A door closer's arm swings below a track on the frame, and its roller runs inside that track. This piece is the axle that reaches up from the arm.
Heights are from the arm's top face.
- Arm: M6 thread right through 9 mm of steel, countersunk to 7.5 at the top. Nothing may stick out below.
- Track: a 24 mm slot between lips that lie from 9.8 to 12.3. Ribs above, from 21.8, also leave 24.
- Roller: 5 thick, 6.2 bore. It must turn freely, with its underside 2.2 above the lips so that a dropped door doesn't drag it.
- Side load: up to 105 N at the roller.
- The roller is fitted after the axle is in the arm, and must not work off.
- 50,000 a year, indoors.

The roller's underside must be at 12.3 + 2.2 = 14.5, so a 10 mm hexagon rises to that height. It is spacer, shoulder and spanner grip in one, and its 11.5 mm corners pass the 24 mm slot easily.

Above it a 6 mm pin carries the roller. A groove for a standard E-clip starts at 19.9, which leaves the 5 mm roller 0.4 of end play. Below, an M6 tail of 8.5 stays inside the 9 mm arm, and the countersink takes the thread's run-out so that the hexagon seats flat.

The load acts 17 mm up: 105 × 17 = 1.8 N m. If the thread's core took all of that without help from the shoulder, it would see about 170 MPa. Cold-heading steel, worked cold, bears that, so the stud is headed in C10C with its hexagon, thread and groove rolled, then zinc plated.

The part in CadQuery (millimetres):

```python
"""Roller stud."""

import math

import cadquery as cq

ROLLER_H = 5
ROLLER_PLAY = 0.2
STUD_AF, STUD_HEX, STUD_PIN, STUD_THREAD, STUD_TAIL, STUD_TIP = 10, 14.5, 6, 6, 8.5, 2.5
CLIP_GROOVE = 5
CLIP_SLOT = 0.75
STUD_CLIP = STUD_HEX + ROLLER_H + 2 * ROLLER_PLAY


def groove(d, z, width):
    """A ring that cuts a groove down to the diameter d, from z upward."""
    return cq.Workplane("XY").workplane(offset=z).circle(d / 2 + 5).circle(d / 2).extrude(width)


top = STUD_CLIP + STUD_TIP
stud = (
    cq.Workplane("XY")
    .polygon(6, STUD_AF / math.cos(math.radians(30)))
    .extrude(STUD_HEX)
    .faces(">Z").workplane()
    .circle(STUD_PIN / 2)
    .extrude(top - STUD_HEX)
    .faces(">Z").edges().chamfer(0.4)
    .faces("<Z").workplane()
    .circle(STUD_THREAD / 2)
    .extrude(STUD_TAIL)
    .faces("<Z").edges().chamfer(0.6)
    .cut(groove(CLIP_GROOVE, STUD_CLIP, CLIP_SLOT))
)

result = stud
```
